Please design the first wheel of a one-hour clockwork train. It runs loose on a 4.0 mm steel shaft and is driven only by friction, so the user can turn the shaft while the wheel stands almost still.

Take the shaft's axis as datum, with z = 0 on the front face of a steel shim ring, 4 × 8 × 0.5 mm, that backs the wheel. The two tips of a spring leaf press on its front at z = 0.8 and radius 9, with 35 N in all, day and night. The faces are greased. Friction reaches about 37 N mm before it slips.

The wheel drives a nylon pinion of 8 leaves, 17 mm away, at a ratio of 7.5. The pinion has module 0.5 and a 20-degree pressure angle, is shifted outwards by half a module, and runs from z = −0.7 to 1.7. The spring's force must not fade over the years. 200,000 a year.

The constant clamp settles the material. The leaf presses at radius 9 and the shim supports only to radius 4, so the wheel is always being dished: 17.5 N × 5 mm across the section through the bore, about 24 × 0.8 mm, is some 34 MPa. A plastic wheel would creep under that and the clutch would weaken. Brass stays flat and slides well on greased steel.

The wheel is a plain disc, 0.8 mm thick to suit the spring's seat, blanked from strip with its teeth and tumbled. It has no spokes, because the clutch needs unbroken faces.

A ratio of 7.5 on 8 leaves means 60 teeth. The pinion is shifted out by half a module, so the wheel is shifted in by as much, which keeps the 17 mm centre distance. Its outside diameter is 30.65 mm, and 0.1 mm of backlash is taken from the teeth. The bore is 4.1 mm, free on the shaft but close enough to keep the mesh true.

The model, in CadQuery:

```python
"""Main wheel."""

import math
import cadquery as cq

SNUG = 0.05
MODULE, SHIFT, PRESSURE = 0.5, 0.5, 20
WHEEL_FORM = (1.15, 1.25, 0.2)  # addendum, dedendum and backlash, in modules
MAIN_TEETH = 60
MAIN_T = 0.8
SHAFT_R = 2


def polar(radius, angle):
    return radius * math.cos(math.radians(angle)), radius * math.sin(math.radians(angle))


def gear(teeth, thick, module=MODULE):
    """Involute teeth, the first on +x; wheels are shifted in."""
    shift, (addendum, dedendum, backlash) = -SHIFT, WHEEL_FORM
    pitch, pressure = module * teeth / 2, math.radians(PRESSURE)
    base, root, tip = pitch * math.cos(pressure), pitch + module * (shift - dedendum), pitch + module * (shift + addendum)
    thickness = module * (math.pi / 2 + 2 * shift * math.tan(pressure) - backlash)
    involute = lambda r: math.tan(math.acos(base / r)) - math.acos(base / r)
    flank = [(r, math.degrees(thickness / 2 / pitch + involute(pitch) - involute(r))) for r in (base, (base + tip) / 2, tip)]
    left, right = ([polar(r, side * a) for r, a in flank] for side in (1, -1))
    foot = flank[0][1]
    tooth = (
        cq.Workplane("XY")
        .moveTo(*polar(0.7 * base, foot))
        .lineTo(*left[0])
        .threePointArc(left[1], left[2])
        .lineTo(*right[2])
        .threePointArc(right[1], right[0])
        .lineTo(*polar(0.7 * base, -foot))
        .close()
        .extrude(thick)
        .val()
    )
    ring = cq.Workplane("XY").polarArray(0, 0, 360, teeth).eachpoint(lambda loc: tooth.moved(loc))
    return cq.Workplane("XY").circle(root).extrude(thick).union(ring)


bore = cq.Workplane("XY").circle(SHAFT_R + SNUG).extrude(MAIN_T)
wheel = gear(MAIN_TEETH, MAIN_T).cut(bore)

result = wheel
```
